- Purpose: a finger presses this tab at a robot vacuum's tail to free the dust drawer, which pulls out rearward. Pushed in, the drawer must latch by itself.
- Positions from the floor at the robot's centre, x forward, z up.
- Shell opening: in the rim, 56 wide at x −161, 62 wide at x −186. The rim falls from z 92 to z 87 outward.
- Shell wall to catch on: inner face at x −177.8 where y is ±37, lower edge z 83.
- Drawer top, z 70: bores at (−171, ±21), widening from 6.35 at z 68 to 6.55 at z 76.8, open below for screws with a 9 mm flange. Stops at y ±37, top z 77.4.
- Drawer's rear wall, which passes under the tab: between radii 181.6 and 184.4 about the robot's centre, top z 82.7.
- Spring: 6.5 outside, 5.3 inside, standing at (−171, 0), 15 long when fitted; 3 N, 5 N when pressed.
- Visible, touched daily. One per robot, 50,000 a year.

A finger may press off centre, so the tab runs on two posts 42 mm apart rather than one. It is one ABS injection moulding, painted, and the core fills it from below.

Its skin continues the shell's rim and stands a little proud of the wall, where the finger finds it. The flared sides leave 0.4 mm to the opening. The posts are 6 mm bosses cored for 2.9 screws, whose flanges hold the tab down against the spring. A small cross under the skin centres the spring.

The hooks sit at y ±37, outside the opening, so the shell hides them. They rise to z 85 and overlap the wall's edge by 2 mm. The stops below allow 80 − 77.4 = 2.6 mm of travel, which clears the edge by 0.6 mm. Each hook's rear face is almost upright and holds. Its front face slopes, so the shell presses it down as the drawer slides in.

The plate under each hook starts at y 28, within the wall of the tab's side, and is joined to it over its whole 10 mm. The side's outer face lies at y 28.4 at x −169 and reaches 29 only at x −173.9. A plate that started at y 29 would hang on only 5 of its 10 mm, beside a slit that narrows from 0.6 mm to nothing and asks for a knife edge in the mould.

The part in CadQuery (millimetres):

```python
"""Latch tab."""

from math import radians, tan
import cadquery as cq

SKIN = 2.8
THIN = 2.0
RIB = 1.4
DRAFT = 0.6
LEAN = tan(radians(DRAFT))
BOSS = 6.0
PILOT = 2.3
SIDES = (1, -1)  # left, right
RADIUS = 185.0
SKIRT_Z = 22.5
RIM_Z = 87.0
CREST_Z = 92.0
DECK_Z = 83.0
DECK_TOP = 85.0
BIN_TOP = 68.0
TAB_IN = 161.4
TAB_HALF = 27.5
TAB_SPLAY = 0.12
TAB_LIP = 80.0
TAB_X, TAB_Y, TAB_HOOK_Y = -171.0, 21.0, 37.0


def wall_r(z):
    return RADIUS - (z - SKIRT_Z) * LEAN


def spun(points, arc=360):
    """A profile of (r, z) turned about z, evenly to both sides of -x."""
    solid = cq.Workplane("XZ").polyline(points).close().revolve(arc, (0, 0, 0), (0, 1, 0))
    return solid.rotate((0, 0, 0), (0, 0, 1), 180 - arc / 2)


def ribs(length, width, spots, z0, z1):
    """Ribs of the given size at z0, widening by the draft up to z1."""
    grow = 2 * (z1 - z0) * LEAN
    return (
        cq.Workplane("XY", origin=(0, 0, z1))
        .pushPoints(spots)
        .rect(length + grow, width + grow)
        .extrude(z0 - z1, taper=DRAFT)
    )


def pilot_hole(d, mouth, floor):
    """A cored hole with a lead-in, d across where the screw grips."""
    r = d / 2 + 4 * LEAN
    return spun([(0, mouth), (r + 0.3, mouth), (r, mouth + 0.3), (r - (floor - mouth) * LEAN, floor), (0, floor)])


def tab_block(gap=0.0):
    """The splayed outline of the tab, narrowing upwards from its lip."""
    points = [
        (-r, side * (TAB_HALF + gap + (r - TAB_IN) * TAB_SPLAY))
        for r, side in ((150, 1), (200, 1), (200, -1), (150, -1))
    ]
    return (
        cq.Workplane("XY", origin=(0, 0, TAB_LIP))
        .polyline(points)
        .close()
        .extrude(CREST_Z + 1 - TAB_LIP, taper=DRAFT)
    )


outer = wall_r(RIM_Z) + 1.9
skin = spun([(0, 0), (outer - 1, 0), (outer - 1, RIM_Z - 0.7), (TAB_IN - 1, CREST_Z - 0.7), (0, CREST_Z - 0.7)])
ring_in, ring_out = TAB_IN + 0.5, wall_r(DECK_Z) - SKIN - 0.3
tab = spun(
    [
        (TAB_IN, CREST_Z - 1.7),
        (TAB_IN, CREST_Z + 0.1),
        (outer - 1, RIM_Z + 0.4),
        (outer, RIM_Z - 0.6),
        (outer + 0.1, TAB_LIP),
        (outer - 1.4, TAB_LIP),
        (outer - 1.5, RIM_Z - 1.3),
    ],
    30,
)

# cheeks, hooks, posts and spring seat
grow = (CREST_Z - TAB_LIP) * LEAN
cheeks = (
    spun([(ring_in, TAB_LIP), (ring_out, TAB_LIP), (ring_out + grow, CREST_Z), (ring_in - grow, CREST_Z)], 30)
    .intersect(skin)
    .cut(tab_block(-1.7))
)
tab = tab.union(cheeks).intersect(tab_block())

disc = cq.Workplane("XY", origin=(0, 0, TAB_LIP)).circle(ring_out).extrude(THIN)
for side in SIDES:
    y0, y1 = side * (TAB_HALF + 0.5), side * (TAB_HOOK_Y + 1)  # the hooks' plates start within the cheeks
    plate = (
        cq.Workplane("XY", origin=(0, 0, TAB_LIP))
        .polyline([(-190, y0), (-169, y0), (-169, y1), (-190, y1)])
        .close()
        .extrude(THIN)
        .intersect(disc)
    )
    hook = (
        cq.Workplane("XZ", origin=(0, side * TAB_HOOK_Y, 0))
        .polyline([
            (-177.2, TAB_LIP + 1),
            (-177.15, DECK_TOP),
            (-175.8, DECK_TOP),
            (-169.5, TAB_LIP + THIN),
            (-169.5, TAB_LIP + 1),
        ])
        .close()
        .extrude(1, both=True)
    )
    tab = tab.union(plate).union(hook)

posts = [(TAB_X, side * TAB_Y) for side in SIDES]
bosses = (
    cq.Workplane("XY", origin=(0, 0, BIN_TOP))
    .pushPoints(posts)
    .circle(BOSS / 2)
    .extrude(CREST_Z - BIN_TOP, taper=-DRAFT)
)
tab = tab.union(bosses.intersect(skin))
tab = tab.union(ribs(9, RIB, posts, TAB_LIP, CREST_Z).intersect(skin))
for x, y in posts:
    tab = tab.cut(pilot_hole(PILOT, BIN_TOP, RIM_Z + 1).translate((x, y, 0)))

seat = [(TAB_X, 0)]
cross = ribs(9, RIB, seat, DECK_TOP, CREST_Z).union(ribs(RIB, 9, seat, DECK_TOP, CREST_Z))
tab = tab.union(cross.intersect(skin))
pin = cq.Workplane("XY", origin=(TAB_X, 0, DECK_TOP)).rect(4.6, RIB - 0.1).extrude(-3)
pin = pin.union(cq.Workplane("XY", origin=(TAB_X, 0, DECK_TOP)).rect(RIB - 0.1, 4.6).extrude(-3))
tab = tab.union(pin)

result = tab
```
